- Carries the fixed scale of a micrometer head with 25 mm range and 0.5 mm pitch. Datum: the sleeve's front end.
- It fits over a barrel whose 10.95 mm seat runs from 1 to 25 mm behind the datum. In front of the seat's shoulder the barrel is 8.8 mm in diameter, then 9.49 mm.
- A 12 mm adjusting ring on the barrel starts 33 mm behind the datum.
- A thimble with a 13.2 mm bore turns and slides over the sleeve. It has 50 divisions, and its edge is 5.5 mm behind the datum at zero.
- The user must read 0.001 mm.
- Finger loads only; wiped with alcohol. 400 a year.

Between a 10.95 mm seat and a 13.2 mm thimble there is room for a wall of about 1 mm. The sleeve is 13 mm outside and 11 mm inside, which leaves the thimble 0.1 mm all round and the seat a thin film of adhesive. A 1 mm lip at the front, with a 9.6 mm hole, stops on the barrel's shoulder and sets the zero lengthwise. The length of 32 mm ends 1 mm short of the ring.

It is turned and bored from 11SMnPb30 in one chucking, so the thin wall stays concentric, then engraved and satin chromed.

Fifty-one marks, 0.5 mm apart, start at 5.5 mm. Whole millimetres lie on one side of the datum line and halves on the other. Eleven long lines, 0.9 of a thimble division apart, form the vernier: one division is 0.01 mm, so a tenth is 0.001 mm. All lines are 0.08 mm deep.

With lines alone the user would have to count up to 25 like marks, and would easily be a whole millimetre out. So there are engraved figures 1.5 mm high: 0, 5, 10, 15, 20 and 25 beside their millimetre marks, on the side away from the datum line, and 0, 5 and 10 in front of the first, sixth and eleventh vernier lines, counted from the millimetre marks. They stand upright when the thimble is on the right. Their strokes are as deep as the lines, but 0.15 mm wide against 0.09 mm, so that a 1 doesn't pass for a mark.

The part in CadQuery (millimetres):

```python
"""Sleeve."""

from math import radians, tan
import cadquery as cq

EDGE = 0.25
PITCH = 0.5
RANGE = 25
DIVISIONS = 50
SLEEVE_D, SLEEVE_L, SLEEVE_MOUTH, SCALE_ZERO = 13, 32, 9.6, 5.5
SEAT_D, SLEEVE_LIP = 11, 1  # the sleeve's lip stops on the shoulder of its seat
TICK_DEPTH = 0.08
TICK_ANGLE = 60
TICK_ARC = 14
VERNIER_FROM, VERNIER = 4, [-(8 + 0.9 * i) * 360 / DIVISIONS for i in range(11)]
# Outlines of the figures, in stroke widths: each is 6 wide and 10 high, and the next one starts 8 further on
STROKE = 0.15
FIVE = [(0, 0), (6, 0), (6, 6), (1, 6), (1, 9), (6, 9), (6, 10), (0, 10), (0, 5), (5, 5), (5, 1), (0, 1)]
FIGURES = {
    "0": [[(0, 0), (6, 0), (6, 10), (0, 10)], [(1, 1), (5, 1), (5, 9), (1, 9)]],
    "1": [[(3, 0), (4, 0), (4, 10), (3, 10), (1, 8), (1, 6.6), (3, 8.6)]],
    "2": [[(6 - x, y) for x, y in FIVE]],
    "5": [FIVE],
}


def tick_section(plane, z=0):
    """The engraver's vee, with the surface at the plane's origin and the air toward its x."""
    half = 2 * TICK_DEPTH * tan(radians(TICK_ANGLE / 2))
    return (
        cq.Workplane(plane, origin=(SLEEVE_D / 2, 0, z))
        .polyline([(-TICK_DEPTH, 0), (TICK_DEPTH, -half), (TICK_DEPTH, half)])
        .close()
    )


def number(text, angle, z):
    """The cut for a number with its middle at this angle and z, upright when the thimble is on the right."""
    start = z - (4 * len(text) - 1) * STROKE
    outline = cq.Workplane(cq.Plane((SLEEVE_D / 2 - 1, 0, start), (0, 0, 1), (1, 0, 0)))
    for i, figure in enumerate(text):
        for loop in FIGURES[figure]:
            outline = outline.polyline([((x + 8 * i) * STROKE, (y - 5) * STROKE) for x, y in loop]).close()
    core = cq.Workplane("XY").circle(SLEEVE_D / 2 - TICK_DEPTH).extrude(SLEEVE_L)  # keeps the depth even
    return outline.extrude(2).rotate((0, 0, 0), (0, 0, 1), angle).cut(core)


sleeve = (
    cq.Workplane("XY")
    .circle(SLEEVE_D / 2)
    .extrude(SLEEVE_L)
    .faces("<Z")
    .edges()
    .chamfer(EDGE)
    .faces(">Z")
    .workplane(origin=(0, 0, SLEEVE_L))
    .cboreHole(SLEEVE_MOUTH, SEAT_D, SLEEVE_L - SLEEVE_LIP)
)

tick = tick_section("XY", VERNIER_FROM).extrude(SLEEVE_L - VERNIER_FROM)
for angle in [0] + VERNIER:
    sleeve = sleeve.cut(tick.rotate((0, 0, 0), (0, 0, 1), angle))

# Every fifth millimetre has its figure past the end of its mark, and the vernier has its own in front of its lines.
numbers = [(str(i), -TICK_ARC - 10, SCALE_ZERO + i) for i in range(0, RANGE + 1, 5)]
numbers += [(str(i), VERNIER[i], VERNIER_FROM - 1.5) for i in (0, 5, 10)]
for text, angle, z in numbers:
    sleeve = sleeve.cut(number(text, angle, z))

mark = tick_section("XZ").revolve(TICK_ARC, (-SLEEVE_D / 2, 0), (-SLEEVE_D / 2, 1)).val()
# Millimetres lie on one side of the datum line, half millimetres on the other.
marks = [
    mark.moved(cq.Location((0, 0, SCALE_ZERO + i * PITCH), (0, 0, 1), (i % 2 - 1) * TICK_ARC))
    for i in range(2 * RANGE + 1)
]

result = sleeve.cut(cq.Workplane("XY").newObject(marks))
```
